Two collars limit the stroke of a robot's 16 mm h7 tool shaft, one near each end, and I want a single design for both: 1,200 a year. Four ball tracks, 1.9 mm wide and 0.6 mm deep, run the shaft's whole length.

Each has a urethane buffer ring, 27 mm across, glued to one face. The stalled lift drive pushes along the shaft with 330 N. The lower collar must be movable by hand to any height. The upper one sits level with the shaft's top end, where a snap ring, 19 mm across and 1.2 mm thick, lies in a groove that starts 2 mm and ends 3.3 mm from the end. That ring should take the upper collar's load and must not spring open.

Customers screw hose fittings to the face away from the buffer, with two M3 screws 24 mm apart. The upper collar dips through a 40 mm hole in the cover, and the lower one rises into a 36 mm bore under the arm. Height is limited to 15 mm.

A slit ring with one clamp screw can be set anywhere along the shaft, gripping it between the ball tracks, and does not mark it. It is 31 mm across and 13 mm high. The clamp screw's head, 7 mm across and 4 mm high, stands out of it and reaches √(15.25² + 8²) = 17.2 mm from the axis. That leaves 2.8 mm in the 40 mm hole and 0.8 mm in the 36 mm bore, so both collars pass.

The M4 screw sits 11.75 mm from the axis, across a 1.5 mm slit. If it pulls 3 kN, the two halves grip with at least 2 × 3,000 × 0.12 = 720 N by estimate, against 330 N; the slip load should be tested.

The upper collar does not rely on that. A recess 19.2 mm across and 3.3 mm deep in its top face comes up round the snap ring, bears on it from below, and leaves it only 0.1 mm all round to open. On the lower collar the recess is simply unused.

Two M3 threads run through, 24 mm apart, square to the slit. The ring is turned from 6061-T6 bar, with slit, screw seat and holes cut afterwards.

CAD program (FreeCAD, mm):

```python
"""Stop collar."""

import FreeCAD as App
import Part
from FreeCAD import Vector

CLEAR = {3: 3.4, 4: 4.5, 5: 5.5, 6: 6.6}
LEAD_IN = 0.5


def pairs(*places):
    """Each place, and its mirror image across the x axis."""
    return [(x, side * y) for x, y in places for side in (1, -1)]


SHAFT_D = 16
END_SLOT = 1.3
END_LAND = 2
END_RECESS = 19.2
COLLAR_D, COLLAR_H, COLLAR_SLIT, CLAMP_X, CLAMP_SEAT, COLLAR_HOLES = 31, 13, 1.5, 11.75, 4, pairs((0, 12))
DOWN = Vector(0, 0, -1)


def drilled(d, depth, origin, way=DOWN):
    return Part.makeCylinder(d / 2, depth, origin, way)


edge, bore, r = LEAD_IN, SHAFT_D / 2, COLLAR_D / 2
collar = Part.makeCylinder(r, COLLAR_H).cut(Part.makeCylinder(bore, COLLAR_H))

# both outer rims, and the lower rim of the bore
rims = [
    e for e in collar.Edges
    if isinstance(e.Curve, Part.Circle)
    and (e.Curve.Radius > (bore + r) / 2 or e.CenterOfMass.z < COLLAR_H / 2)
]
collar = collar.makeChamfer(edge, rims)

# the upper collar bears on the shaft's snap ring here, and keeps it shut
collar = collar.cut(drilled(END_RECESS, END_LAND + END_SLOT, Vector(0, 0, COLLAR_H)))
collar = collar.cut(Part.makeBox(r + 1, COLLAR_SLIT, COLLAR_H, Vector(0, -COLLAR_SLIT / 2, 0)))

seat = Vector(CLAMP_X, CLAMP_SEAT, COLLAR_H / 2)
collar = collar.cut(Part.makeCylinder(3.75, r, seat, Vector(0, 1, 0)))
collar = collar.cut(drilled(CLEAR[4], CLAMP_SEAT, seat, Vector(0, -1, 0)))
collar = collar.cut(drilled(4, 2 * r, seat, Vector(0, -1, 0)))

for x, y in COLLAR_HOLES:
    collar = collar.cut(drilled(3, COLLAR_H, Vector(x, y, COLLAR_H)))

result = collar
Part.show(result)
```
